- First gear of a small servo's reduction; it sits on the motor's shaft and turns at up to 22,000 rpm, in both directions.
- Datum: top of the deck, z up. The steel shaft is 1.0 mm across and ends at z = 1.65.
- It drives a brass wheel with 32 teeth, module 0.3, 20 degrees, profile shift -0.5, whose axis is 5.85 mm away. That wheel spans z = 0.2 to 0.8.
- Another wheel passes overhead at z = 2.25.
- Torque: 1.9 mN m with the motor stalled.
- Greased, inside a closed case.
- 100,000 a year.

A centre distance of 5.85 mm at module 0.3 calls for 39 teeth in the pair, so the pinion has 7. That few would be deeply undercut at 20 degrees. A shift of +0.5 fills the roots and matches the wheel's -0.5. It also leaves 0.33 mm of brass between root and bore, where an unshifted pinion would keep 0.18 mm.

The tooth force is small: 1.9 mN m / 1.05 mm = 1.8 N. Brass C360 is ample and cuts cleanly. The blank is turned and drilled on the bar, reamed and hobbed straight through.

The bore is 0.985 mm, a press fit on the shaft, with a countersink to start it. The mesh needs only 0.6 mm of face, but the pinion is 1.6 mm long to use nearly all the free shaft for grip. It still passes 0.65 mm under the wheel above.

CAD program (CadQuery, mm):

```python
"""Motor pinion."""

from math import acos, atan2, cos, hypot, pi, radians, sin, tan
import cadquery as cq

MODULE, ANGLE, SHIFT, PINION, PINION_D = 0.3, 20, 0.5, 7, 2.9
BACKLASH, DEDENDUM, HOB_TIP_R = 0.05, 1.25, 0.3  # in modules; the backlash comes off each gear
PIN_PRESS = 0.015
BREAK = 0.1  # chamfer on turned edges
MOTOR_PINION_L = 1.6
MOTOR_SHAFT_D = 1.0


def polar(r, angle):
    return r * cos(angle), r * sin(angle)


def toothed(module, angle, teeth, shift, tip_d):
    """The outline of a hobbed involute gear, with a tooth on +X."""
    alpha, pitch = radians(angle), 2 * pi / teeth
    radius, corner = module * teeth / 2, module * HOB_TIP_R
    base = radius * cos(alpha)
    # The centre of the hob's corner: under the pitch circle, and beside the middle of the gap
    depth = module * (DEDENDUM - shift) - corner
    aside = module * (pi / 4 + BACKLASH / 2 - DEDENDUM * tan(alpha)) - corner * (1 - sin(alpha)) / cos(alpha)
    root, flank, parts = [], [], (0, 0.25, 0.5, 0.75, 1)
    for part in parts:
        slope = part * (pi / 2 - alpha)
        x, y = depth * tan(slope) + corner * sin(slope), radius - depth - corner * cos(slope)
        root.append((hypot(x, y), pitch / 2 - atan2(x, y) + (depth * tan(slope) - aside) / radius))
    at_base = (pi / 2 + 2 * shift * tan(alpha) - BACKLASH) / teeth + tan(alpha) - alpha
    first, last = (tan(acos(base / r)) for r in (root[-1][0], tip_d / 2))
    for part in parts[1:]:
        roll = first + part * (last - first)
        flank.append((base * hypot(1, roll), at_base - roll + atan2(roll, 1)))
    profile = root + flank
    root_r, tip_r = profile[0][0], profile[-1][0]
    # Up one side, over the tip, down the other side and along the root
    tooth = [(r, -half) for r, half in profile] + [(tip_r, 0)] + profile[::-1] + [(root_r, pitch / 2)]
    points = [polar(r, turn + k * pitch) for k in range(teeth) for r, turn in tooth]
    outline = cq.Workplane("XY").moveTo(*points[0])
    for middle, end in zip(points[1::2], points[2::2] + points[:1]):
        outline = outline.threePointArc(middle, end)
    return outline.close()


gear = (
    toothed(MODULE, ANGLE, PINION, SHIFT, PINION_D)
    .extrude(MOTOR_PINION_L)
    .faces("<Z")
    .workplane(origin=(0, 0, 0))
    .cskHole(MOTOR_SHAFT_D - PIN_PRESS, MOTOR_SHAFT_D + 2 * BREAK, 90)
)

result = gear
```
